We need a small rocker that lifts and lowers the feed pawl of a tagging gun. Datum: its axis, with depths measured from the body's parting plane.

- Body: a socket 2.55 mm in diameter, from depth 2.9 to 6.4. The boss round the socket is 4.8 mm across, and behind it the body is clear past depth 5. On the other side a rib stops at depth 0.5 round the axis, and at 0.7 from 2.4 mm behind it.
- Pawl: a 0.8 mm plate, 5.2 mm wide, at depth 2.0 to 2.8. Its tooth points forward. It must slide 1.4 mm fore and aft on the rocker, guided sideways; its window is 3.9 x 2.75 mm.
- Pawl spring: 2.2 mm outside, starting 3 mm behind the axis, 5.6 mm long as fitted.
- Wire link: 1.4 mm, ending 3.7 mm behind and 7.2 mm below the axis. It moves 6 mm level forward with up to 6 N.
- Ejector rod: 1.0 mm, passes the axis in the parting plane and must not stray toward the rocker.

Greased, indoors, 200,000 a year.

Only 2.4 mm of depth lies between the rib and the socket's face, and the pawl takes 0.8 of it; further back the rib leaves just 1.3 mm in front of the pawl. So the cam is a flat plate, 1.1 mm thick, with the post, the lugs and the spring's block standing on its back. Nylon is tough at this thickness, and the flat face makes a simple parting.

- **Post:** 2.4 mm in diameter, moulded on. It passes through the pawl's window into the socket, so it is both the pivot and the pawl's stop. It also keeps the sprung pawl on the cam during assembly.
- **Lugs:** two, 5.35 mm apart, guide the pawl's sides forward to its tooth.
- **Spring:** it lies in a window in the plate and pushes on a block 8.6 mm behind the axis.
- **Crank:** a radial slot 1.55 mm wide takes the wire. The wire moves level while the crank turns about 44 degrees, so its distance from the axis changes by 0.9 mm; a round hole would bind.
- **Pad:** a low cone on the front face comes within 0.1 mm of the rod and keeps it in line.

The model, in FreeCAD:

```python
"""Feed cam."""

import FreeCAD as App
import Part
from FreeCAD import Vector
from math import atan2, degrees, dist

FIT = 0.15
AXIS = 115.5
ROD_D = 1
CAM, CAM_R, POST_D, POST_END, CAM_Y, CAM_T, CAM_TAIL = (23, AXIS), 5.9, 2.4, 6.2, 0.8, 1.1, 8.6
PAWL_Y = 2
PAWL_T = 0.8
PAWL_HALF = 2.6
PAWL_BACK = 3
PAWL_SPRING_D = 2.2
PAWL_SPRING_L = CAM_TAIL - PAWL_BACK
FEED_Z = AXIS - 7.2
CRANK = CAM[0] + 3.7
WIRE_D = 1.4

Y = Vector(0, 1, 0)


def slot(start, end, width, angle):
    """A slot through the cam's thickness, its end centres at start and end along the angle."""
    r = width / 2
    a, b = Vector(start, CAM_Y, r), Vector(end, CAM_Y, r)
    c, d = Vector(end, CAM_Y, -r), Vector(start, CAM_Y, -r)
    wire = Part.Wire([
        Part.LineSegment(a, b).toShape(),
        Part.Arc(b, Vector(end + r, CAM_Y, 0), c).toShape(),
        Part.LineSegment(c, d).toShape(),
        Part.Arc(d, Vector(start - r, CAM_Y, 0), a).toShape(),
    ])
    solid = Part.Face(wire).extrude(Vector(0, CAM_T, 0))
    solid.rotate(Vector(0, 0, 0), Vector(0, -1, 0), angle)
    return solid


(x, z), back = (CRANK - CAM[0], FEED_Z - AXIS), CAM_Y + CAM_T
crank, inner, outer = degrees(atan2(z, x)), -z - 0.1, dist((x, z), (0, 0)) + 0.1

tail = Part.makeBox(CAM_TAIL + 1.2, CAM_T, 2 * PAWL_HALF, Vector(0, CAM_Y, -PAWL_HALF))
tail = tail.makeFillet(1, [e for e in tail.Edges if abs(e.tangentAt(e.FirstParameter).y) > 0.9])
arm = slot(0, outer, 4.6, crank)
# radial slot for the wire link
wire_slot = slot(inner, outer, WIRE_D + FIT, crank)
# window for the spring
window = Part.makeBox(
    PAWL_SPRING_L + 0.3,
    CAM_T,
    PAWL_SPRING_D + 0.2,
    Vector(PAWL_BACK - 0.3, CAM_Y, -(PAWL_SPRING_D + 0.2) / 2),
)
cam = Part.makeCylinder(CAM_R, CAM_T, Vector(0, CAM_Y, 0), Y)
cam = cam.multiFuse([tail, arm]).cut(wire_slot).cut(window)

# lugs that flank the pawl, forward to its tooth
lug_h = PAWL_Y + PAWL_T - back
lug_z = PAWL_HALF + FIT / 2
disc = Part.makeCylinder(CAM_R, lug_h, Vector(0, back, 0), Y)
lugs = [
    disc.common(Part.makeBox(2 * CAM_R, lug_h, 1, Vector(-CAM_R, back, z0)))
    for z0 in (-lug_z - 1, lug_z)
]

# the spring's seat
seat = Part.makeBox(1.2, 1.6, 2.8, Vector(CAM_TAIL, back, -1.4))

# turns in the shell, and keeps the sprung pawl on the cam before that
post = Part.makeCylinder(POST_D / 2, POST_END - back, Vector(0, back, 0), Y)

# a low cone that keeps the ejector rod from straying toward the cam
boss_h = CAM_Y - (ROD_D / 2 + 0.1)
boss = Part.makeCone(1.5 + boss_h, 1.5, boss_h, Vector(0, CAM_Y, 0), Vector(0, -1, 0))

result = cam.multiFuse(lugs + [seat, post, boss]).removeSplitter()
Part.show(result)
```
